A crawler's recoil spring must stay compressed as one unit with its grease cylinder, and this part holds them together and limits the stroke. Stations run rearward from the spring's front end. The cylinder's foot is at −18 mm, with an M20 thread 25 mm deep; the front spring seat fills −18 to 20 mm and the rear seat 340 to 378 mm, both with 21 mm bores. An M20 nut and lock nut, 42 mm high together, bear behind the rear seat. The spring leaves 75 mm inside and pulls with 30.2 kN as fitted. In recoil the cylinder and front seat move 40 mm toward the rear seat and must then stop. It works inside a muddy frame; 240 a year.

Two shoulders on one turned bar give both the clamping and the stop. I start from 30 mm bright C45 bar and turn down only the ends, to M20; the part is 463 mm long.

The front stem passes through the seat and enters the cylinder by 21 mm. The shoulder at 20 mm then clamps the seat against the cylinder's foot, so the three move together.

The rear shoulder stands at 300 mm. The rear seat begins at 340 mm, so the rod runs 40 mm before it strikes, and no separate spacer is needed. The rear stem reaches 46 mm past the seat, enough for both nuts.

As fitted, the threads carry the whole preload: 30,200 N / 245 mm² = 123 MPa, which C45 takes without heat treatment. The full 30 mm between the shoulders stays well clear of the coils. Zinc plating protects the rod from the wet.

CAD program (build123d, mm):

```python
"""Tie rod. M20 at both ends, with z = 0 at the spring's front: one shoulder clamps the front seat to the cylinder, the other ends the recoil."""

import math
from build123d import *

SPRING_L = 360
RECOIL = 40
SEAT_T = 12
SEAT_SPIGOT = 20
SEAT_BOSS = 6
ROD_D = 30
STEM_D = 20
STEM_IN = 21
STEM_PROUD = 46


def outline(points, plane=Plane.XY):
    """A closed outline through points; a third number rounds that corner."""
    with BuildSketch(plane) as sketch:
        with BuildLine():
            Polyline(*[p[:2] for p in points], close=True)
        make_face()
        for x, y, r in (p for p in points if len(p) > 2):
            fillet(sketch.vertices().sort_by_distance((x, y, 0))[0], r)
    return sketch.sketch


def half_section(points):
    """Radius and height of a piece that is round about z."""
    return outline(points, Plane.XZ)


SEAT_BACK = SEAT_T + SEAT_BOSS
ROD_FRONT, ROD_STOP, ROD_END = -SEAT_BACK - STEM_IN, SPRING_L - SEAT_SPIGOT - RECOIL, SPRING_L + SEAT_BACK + STEM_PROUD


def stem_profile(tip, shoulder):
    way = math.copysign(1, shoulder - tip)
    return [(STEM_D / 2 - 1.5, tip), (STEM_D / 2, tip + 1.5 * way), (STEM_D / 2, shoulder), (ROD_D / 2, shoulder)]


with BuildPart() as rod:
    revolve(half_section([(0, ROD_FRONT), *stem_profile(ROD_FRONT, SEAT_SPIGOT), *stem_profile(ROD_END, ROD_STOP)[::-1], (0, ROD_END)]), Axis.Z)

result = rod.part
```
